Below the turret of a tablet press, this fixed part carries the cams that guide the lower punches.

Origin: turret axis and top of the bearing housing; angles anticlockwise from above.
- Housing: 286 mm flange, 160 mm bore; M10 threads on radius 125 from 30° in 60° steps; 8 mm dowels at 0° and 180°.
- Shaft: 110 mm, with a seal 110 x 130 x 12 mm.

The rest repeats 180° on.
- Track cams: undersides at 25 mm, 9 mm holes on radius 196 at -16°, 7°, 30°, 40°, 67.5°, 95°, 105°, 129.5° and 154°.
- Pull-down cam at 25 mm: M8 threads on radius 295 at 102° and 118°.
- Dosing cam: 22 mm wide on radius 250, 124° to 157°, sinks to 21 mm. Its 36 mm plunger rises at 145°.
- Pressing rollers need the space outside radius 214, except from 88° to 155°.
- Ejection: 2 kN down on radius 250, 76° to 92°.
- Oily; 60 a year.

The rollers decide the outline. Over them the plate stops at radius 212, and the tracks reach out beyond it. Between them two wings, 90° to 154° and opposite, extend to radius 306 to carry the pull-down cams and back up the filling section.

The plate is 25 mm thick, the height between housing and cams. Ejection bends it where it leaves the housing's flange: 2 kN × 107 mm over a strip 150 mm wide gives about 14 MPa, low for grey iron GJL-300. A full-mould casting suits the winged shape at 60 a year, with no pattern to store. It is stress relieved and milled on both sides.

A 159.9 mm spigot centres the plate in the housing's bore, and two dowels fix its angle, on which the timing of its cams depends.

Slots 24 mm wide and 8 mm deep let the dosing cams sink with 4 mm to spare, and 40 mm holes pass their plungers. The shaft seal sits in a 130 mm recess from above. The track cams' M8 threads go right through.

The model, in build123d:

```python
"""Cam seat, about the turret's axis; the top of the bearing housing is at z = 967."""

import math
from build123d import *

UP, DOWN = Vector(0, 0, 1), Vector(0, 0, -1)
STANDING = (Align.CENTER, Align.CENTER, Align.MIN)
CUT = Mode.SUBTRACT


def sin(angle):
    return math.sin(math.radians(angle))


def cos(angle):
    return math.cos(math.radians(angle))


def polar(radius, angle, about=(0, 0)):
    return about[0] + radius * cos(angle), about[1] + radius * sin(angle)


def bolt_circle(radius, count, start=0):
    return [polar(radius, start + 360 * k / count) for k in range(count)]


CLEAR = {3: 3.4, 4: 4.5, 5: 5.5, 6: 6.6, 8: 9, 10: 11, 12: 13.5, 16: 17.5, 20: 22}  # ISO 273
SPIGOT_PLAY = 0.1  # H7/f7 on the large spigots
PAD = 4
PITCH_R = 250
SPINDLE_TOP = 967
SEAT_SCREWS = bolt_circle(125, 6, 30)
SEAT_DOWELS = bolt_circle(125, 2)
TAPER_BEARINGS = {30218: (90, 160, 32.5, 30, 26), 30216: (80, 140, 28.25, 26, 22), 30207: (35, 72, 18.25, 17, 15)}  # ISO 355: bore, outside, width, cone, cup
DOSING_ARC, DOSING_ANGLE = (124, 157), 145
SLOT_W = 24
CAM_Z = 992
CAM_PLATE_R = 212
PULL_R = 306
LOWER_CAMS = {"Press rail": (-21, 35), "Ejection cam": (35, 100), "Fill cam": (100, 159)}
CAM_SCREW_R = 196
PULL_SCREWS = [polar(295, 102), polar(295, 118)]
DOSING_AT = {"fill 1": polar(PITCH_R, DOSING_ANGLE + 180), "fill 2": polar(PITCH_R, DOSING_ANGLE)}
DOSING_SINK = 8


def along(point, way, across=None):
    """The place at point whose z runs along way."""
    return Plane(origin=point, z_dir=way, x_dir=across).location


def at_z(points, z):
    return [(x, y, z) for x, y in points]


def twice(points):
    """The same points on both sides of the press."""
    return points + [(-x, -y) for x, y in points]


def level(z):
    return Plane.XY.offset(z)


def boss(diameter, points, length, way=UP, mode=Mode.ADD):
    with Locations(*[along(point, way) for point in points]):
        Cylinder(diameter / 2, length, align=STANDING, mode=mode)


def drill(diameter, points, depth, way=DOWN):
    boss(diameter, points, depth, way, CUT)


def sink(points, way, *profile):
    """A round hole with that (radius, depth) profile at each point."""
    with BuildPart() as hole:
        revolve(half_section((0, 0), *profile, (0, profile[-1][1])))
    with Locations(*[along(point, way) for point in points]):
        add(hole.part, mode=CUT)


def ream(diameter, points, depth, way=DOWN, lead_in=1, both_ends=False):
    """A reamed or bored fit with its lead-in."""
    r = diameter / 2
    sink(points, way, (r + lead_in, 0), (r, lead_in), *([(r, depth - lead_in), (r + lead_in, depth)] if both_ends else [(r, depth)]))


def outline(points, plane=Plane.XY):
    """A polygon; a third number rounds that corner, or chamfers it if it is negative."""
    if sum(a[0] * b[1] - b[0] * a[1] for a, b in zip(points, [*points[1:], points[0]])) < 0:
        points = points[::-1]
    with BuildSketch(plane) as sketch:
        Polygon(*[point[:2] for point in points], align=None)
        for u, v, size in [point for point in points if any(point[2:])]:
            (fillet if size > 0 else chamfer)(sketch.vertices().sort_by_distance((u, v, 0))[0], abs(size))
    return sketch.sketch


def half_section(*points):
    """The (radius, z) outline of a turned piece."""
    return outline(list(points), Plane.XZ)


def sector(radii, arc, z=0, about=(0, 0)):
    inner, outer = [[polar(radius, angle, about) for angle in (arc[0], sum(arc) / 2, arc[1])] for radius in radii]
    with BuildSketch(level(z)) as sketch:
        with BuildLine():
            Line(inner[0], outer[0])
            ThreePointArc(*outer)
            Line(outer[2], inner[2])
            ThreePointArc(*inner[::-1])
        make_face()
    return sketch.sketch


def sharp_corners(sketch):
    ends = [(edge @ k, edge % k) for edge in sketch.edges() for k in (0, 1)]
    ways = [(vertex, [way for point, way in ends if (point - Vector(vertex)).length < 1e-4]) for vertex in sketch.vertices()]
    return [vertex for vertex, (a, b) in ways if a.cross(b).length > 0.05]


def cam_screws(arc):
    count = 2 if arc[1] - arc[0] < 30 else 3
    return [polar(CAM_SCREW_R, arc[0] + 5 + (arc[1] - arc[0] - 10) * k / (count - 1)) for k in range(count)]


LOWER_CAM_SCREWS = twice([point for arc in LOWER_CAMS.values() for point in cam_screws(arc)])


def dosing_slot(z, turn=0):
    with BuildSketch(level(z)) as slot:
        add(sector((PITCH_R - SLOT_W / 2, PITCH_R + SLOT_W / 2), (turn + DOSING_ARC[0] - 0.7, turn + DOSING_ARC[1] + 0.7)))
        fillet(slot.vertices(), 4.5)
    return slot.sketch


def cam_seat_casting():
    with BuildPart() as seat:
        with BuildSketch(level(SPINDLE_TOP)) as plan:
            Circle(CAM_PLATE_R)
            for turn in (0, 180):
                add(sector((200, PULL_R), (turn + 90, turn + 154)))
            fillet(sharp_corners(plan), 8)
        extrude(amount=CAM_Z - SPINDLE_TOP)
        boss(TAPER_BEARINGS[30218][1] - SPIGOT_PLAY, [(0, 0, SPINDLE_TOP)], PAD, DOWN)  # spigot
        drill(106, [(0, 0, CAM_Z)], CAM_Z - SPINDLE_TOP + PAD)
    return seat.part


thickness = CAM_Z - SPINDLE_TOP
with BuildPart() as seat:
    add(cam_seat_casting())
    for turn in (0, 180):
        extrude(dosing_slot(CAM_Z, turn), -DOSING_SINK, mode=CUT)
    drill(40, at_z(list(DOSING_AT.values()), CAM_Z), thickness)
    drill(140, [(0, 0, SPINDLE_TOP)], PAD)
    drill(114, [(0, 0, CAM_Z)], thickness)
    drill(130, [(0, 0, CAM_Z)], 12)  # seal 110 x 130
    ream(8, at_z(SEAT_DOWELS, SPINDLE_TOP), thickness, UP, 0.5)
    drill(CLEAR[10], at_z(SEAT_SCREWS, CAM_Z), thickness)
    drill(8, at_z(LOWER_CAM_SCREWS, CAM_Z), thickness)  # M8, also for lifting eyes
    drill(CLEAR[8], at_z(twice(PULL_SCREWS), CAM_Z), thickness)

result = seat.part
```
